- Keeps students' fingers out of two meshing gears under a small robot, reached from ahead and from behind. One needed.
- Datum: the motor's axis, in the face that the guard sits on; z away from the motor, the driven axle toward −x.
- Held by the motor's own four M4 screws, on a 35 mm circle at −15°, 75°, 165° and 255°.
- Gears: both 50 mm across the tips, at x 0 and x −48, teeth from z 14 to 22. Their hubs, 20 and 28 across, begin at z 4.
- The axle, 17 mm across, passes the guard at x −48.
- A bearing block stands at z 32. Beside the mesh, at x −24, it covers the +y side but ends at y −17 on the other.
- No load but a knock by hand. Dry rooms.

Fingers get at the mesh from the two long sides, so I drew a channel: a base under the motor's screws and two flanges past the teeth. I laser-cut and fold it from 1.5 mm 5052. The screw heads then end at z 3.7, just under the hubs.

The flanges stand 55 mm apart inside, 2.5 mm off the tips, and reach z 24, 2 mm beyond the teeth. Toward the axle they run to x −37. That covers the wedge between the gears and leaves 48 − 37 − 8.5 = 2.5 mm to the axle. Behind, they end at x 25, level with the gear's tips.

A 25 mm hole clears the motor's shaft. The gears' outer faces lie 32 − 22 = 10 mm under the bearing block, too little for a 12 mm test finger. But beside the mesh the block ends 10 mm short of the −y flange and 8 mm above it, which leaves a gap of √(10² + 8²) = 13 mm, and a finger gets through that to the mesh. So this flange has a flap, folded inward at z 24 from x −37 to −22. It ends at y −15, 2 mm in under the block's edge, and leaves 32 − 25.5 = 6.5 mm below the block. It clears the teeth by 2 mm, and the motor's gear still goes on past its corner with √(22² + 15²) − 25 = 1.6 mm to spare. Beyond the flap a finger can touch the motor's gear, as it can from behind, but not the mesh: flap, gear and flange leave a hole of only 8.5 mm there. A cover over both gears would be a second piece with screws of its own, and the mesh doesn't need it.

The guard's base has two tabs as well, folded up at x −37 to z 12, from y 12 to 24 on either side. Without them 14 − 1.5 = 12.5 mm stays open between the base and the axle's gear, and a finger gets in beside the hub to the mesh. The tabs clear the teeth by 2 mm and the hub by √(11² + 12²) − 14 = 2.3 mm, and leave 27.5 − 24 = 3.5 mm to the flanges. The axle's gear slides in between tabs and flap. From the other end, the screw heads leave 14 − 3.7 = 10.3 mm under the motor's gear, too low for a 12 mm test finger. Slits 1 mm wide beside flap and tabs keep the sheet from tearing as they are folded.

The part in build123d (millimetres):

```python
"""Gear guard."""

from math import cos, radians, sin
from build123d import *

CLEAR = {3: 3.4, 4: 4.5, 5: 5.5}  # clearance holes, ISO 273
MESH_ANGLE = 60
GUARD_T, GUARD_W, GUARD_H, GUARD_BACK, GUARD_REACH = 1.5, 58, 24, 25, 37
FLAP_L, FLAP_EDGE = 15, -15  # it shuts the gap between flange and bearing block, and lets the motor's gear pass
TAB_Y, TAB_W, TAB_H = 18, 12, 12  # one on each side of the axle gear's hub
SLIT = 1  # width of the slits beside flap and tabs
FOLD = 2 * GUARD_T + SLIT  # the slits run this far in from a fold's outer face, just past the bend
MOTOR_PILOT_D, MOTOR_PCD = 25, 35  # face of a 42 mm planetary gearmotor
MOTOR_BOLTS = [(MOTOR_PCD / 2 * cos(radians(a)), MOTOR_PCD / 2 * sin(radians(a))) for a in (45, 135, 225, 315)]


def R(size):
    return fillet, size


def outline(points, plane=Plane.XY):
    """A polygon; a corner with R(size) after it is rounded."""
    with BuildSketch(plane) as sketch:
        Polygon(*[p[:2] for p in points], align=None)
        for x, y, (finish, size) in (p for p in points if len(p) == 3):
            finish(sketch.vertices().sort_by_distance((x, y, 0))[0], size)
    return sketch.sketch


def folded(points, t, plane):
    """The section of a sheet that is folded along the points. Its thickness lies to their left, and its inside radius is t."""
    line = [Vector(p) for p in points]
    lefts = [Vector(0, 0, 1).cross(b - a).normalized() for a, b in zip(line, line[1:])]
    near, far = [], []
    for point, before, after in zip(line, lefts[:1] + lefts, lefts + lefts[-1:]):
        other, turn = point + (before + after) * (t / (1 + before.dot(after))), before.cross(after).Z
        near.append((point.X, point.Y, *([R(2 * t if turn > 0 else t)] if turn else [])))
        far.append((other.X, other.Y, *([R(t if turn > 0 else 2 * t)] if turn else [])))
    return outline(near + far[::-1], plane)


half = GUARD_W / 2
with BuildPart() as guard:
    extrude(folded([(-half, GUARD_H), (-half, 0), (half, 0), (half, GUARD_H)], GUARD_T, Plane.YZ.offset(-GUARD_REACH)), GUARD_REACH + GUARD_BACK)
    top = GUARD_H + GUARD_T
    with Locations((-GUARD_REACH, -half, GUARD_H)):  # room for the flap's fold and its slit
        Box(2 * (FLAP_L + SLIT), 4 * GUARD_T, 2 * (FOLD - GUARD_T), mode=Mode.SUBTRACT)
    extrude(folded([(FLAP_EDGE, top), (-half, top), (-half, top - FOLD)], GUARD_T, Plane.YZ.offset(-GUARD_REACH)), FLAP_L)
    for j in (-1, 1):
        with Locations((-GUARD_REACH, j * TAB_Y, 0)):  # room for a tab's fold and its two slits
            Box(2 * FOLD, TAB_W + 2 * SLIT, 4 * GUARD_T, mode=Mode.SUBTRACT)
        extrude(folded([(-GUARD_REACH, TAB_H), (-GUARD_REACH, 0), (FOLD - GUARD_REACH, 0)], GUARD_T, Plane.XZ.offset(-j * TAB_Y)), TAB_W / 2, both=True)
    Hole(MOTOR_PILOT_D / 2)
    with Locations(Rot(0, 0, -MESH_ANGLE)), Locations(*MOTOR_BOLTS):
        Hole(CLEAR[4] / 2)

result = guard.part
```
